- Carries a laser cutter's focusing head along a rail, at 1,000 mm/s. Datum: the lens axis; x along the rail, y to the rear.
- Rail block below, centred at y = 55: four M4 threads, 26 x 26 mm.
- Focus sleeve below: 28 mm spigot on the axis, three M4 threads at 19.5 mm radius.
- Belt clamp on top, centred at y = 95, 36 mm wide: M4 screws, 44 x 26 mm.
- Mirror bracket on top: M5 screws at x = 84, y = -15 and 15.
- Chain bracket below: M3 threads at x = 54 and 70, y = 145. Home flag below: M3 threads at x = 44 and 56, y = 27.
- An air hose and a thin lead pass down beside the sleeve.
- At each end of travel a buffer's tip is 54 mm from the axis, at y = 55; its stop fills y = 40 to 70. On the left a belt tensioner stands behind y = 115.
- Belt force up to 188 N. 200 a year.

Everything on the head meets in one plane, so one flat plate can hold it, and low mass matters because it reverses on every engraved line. I use 6061 aluminium, 8 mm thick: that gives the M5 mirror screws 1.6 diameters of thread, and the buffers a solid edge to strike.

The outline follows the obstacles. Beside the rail block the edges stand at x = -50 and 40, so they touch the buffers 4 and 14 mm beyond the travel. The arm for flag and mirror bracket reaches x = 97, but ends at y = 37 and passes 3 mm in front of the right stop. At the rear left the plate ends with the belt clamp at y = 113, 2 mm clear of the tensioner; only the right side runs on to the chain bracket.

Two 9 mm holes pass hose and lead. The outline is laser-cut. The 28 mm bore and all holes are then machined in one set-up, so that the hole patterns sit true to the lens axis. Sleeve and rail block both seat on the flat underside, which keeps that axis square to the rail. The block's M4 screws have 0.25 mm of play each way in their 4.5 mm holes, so the mirrors are aligned after these screws are tight. Black anodising cuts stray reflections.

CAD program (OpenSCAD, mm):

```openscad
// Carriage plate. Sits on a size 15 block; its waist takes the buffers, and its tail is cut back to pass the belt tensioner.

$fn = 96;
eps = 0.01;

SIDES = [-1, 1];
CLEAR_3 = 3.4;
CLEAR_4 = 4.5;
RAIL15_PATTERN = [26, 26];
X_CLAMP_WIDTH = 36;
X_CLAMP_PATTERN = [44, 26];
X_RAIL_Y = -90;
X_BELT_Y = -50;
CARRIAGE_T = 8;
FLAG_X = [38, 97];
FLAG_Y = 27;
FLAG_SCREW_X = [44, 56];
X_STOP_W = 30;
CARRIAGE_X = [-50, 40];
X_CHAIN_WIDTH = 26;
CHAIN_END_X = [45, 80];
CHAIN_END_SCREWS = [CHAIN_END_X[0] + 9, CHAIN_END_X[1] - 10];
LENS_Y = -145;
SLEEVE_PILOT = 28;
SLEEVE_HOLES = [[19.5, 0], [-9.75, 16.9], [-9.75, -16.9]];
LEAD_WAY = [-28, -17];
AIR_WAY = [-26, 20];
WAY_D = 9;
HEAD_BRACKET_SCREWS = [[84, -15], [84, 15]];

function grid(size) = [for (x = SIDES, y = SIDES) [x * size[0] / 2, y * size[1] / 2]];

// Holes through the plate
module holes(points, d) {
    for (p = points)
        translate([p[0], p[1], -eps])
            cylinder(d = d, h = CARRIAGE_T + 2 * eps);
}

module outline(corners, radius) {
    offset(r = radius) offset(delta = -radius)
        offset(r = -radius) offset(delta = radius)
            polygon(corners);
}

X_BLOCK_SCREWS = [for (p = grid(RAIL15_PATTERN)) [p[0], X_RAIL_Y - LENS_Y + p[1]]];
X_CLAMP_SCREWS = [for (p = grid(X_CLAMP_PATTERN)) [p[0], X_BELT_Y - LENS_Y + p[1]]];
CHAIN_END_Y = -LENS_Y;

t = CARRIAGE_T;
left = CARRIAGE_X[0];
right = CARRIAGE_X[1];
tail = CHAIN_END_Y + X_CHAIN_WIDTH / 2;
waist = X_RAIL_Y - LENS_Y - X_STOP_W / 2 - 3;
clamp_edge = X_BELT_Y - LENS_Y + X_CLAMP_WIDTH / 2;

difference() {
    linear_extrude(height = t)
        outline([
            [left, -30], [FLAG_X[1], -30], [FLAG_X[1], waist], [right, waist],
            [right, 80], [CHAIN_END_X[1], 130], [CHAIN_END_X[1], tail], [right, tail],
            [-right / 2, clamp_edge], [left, clamp_edge]
        ], 6);
    holes([[0, 0]], SLEEVE_PILOT);
    holes(concat(SLEEVE_HOLES, X_BLOCK_SCREWS), CLEAR_4);
    holes(X_CLAMP_SCREWS, 4);
    holes(HEAD_BRACKET_SCREWS, 5);
    holes([for (x = CHAIN_END_SCREWS) [x, CHAIN_END_Y]], CLEAR_3);
    holes([for (x = FLAG_SCREW_X) [x, FLAG_Y]], CLEAR_3);
    holes([LEAD_WAY, AIR_WAY], WAY_D);
}
```
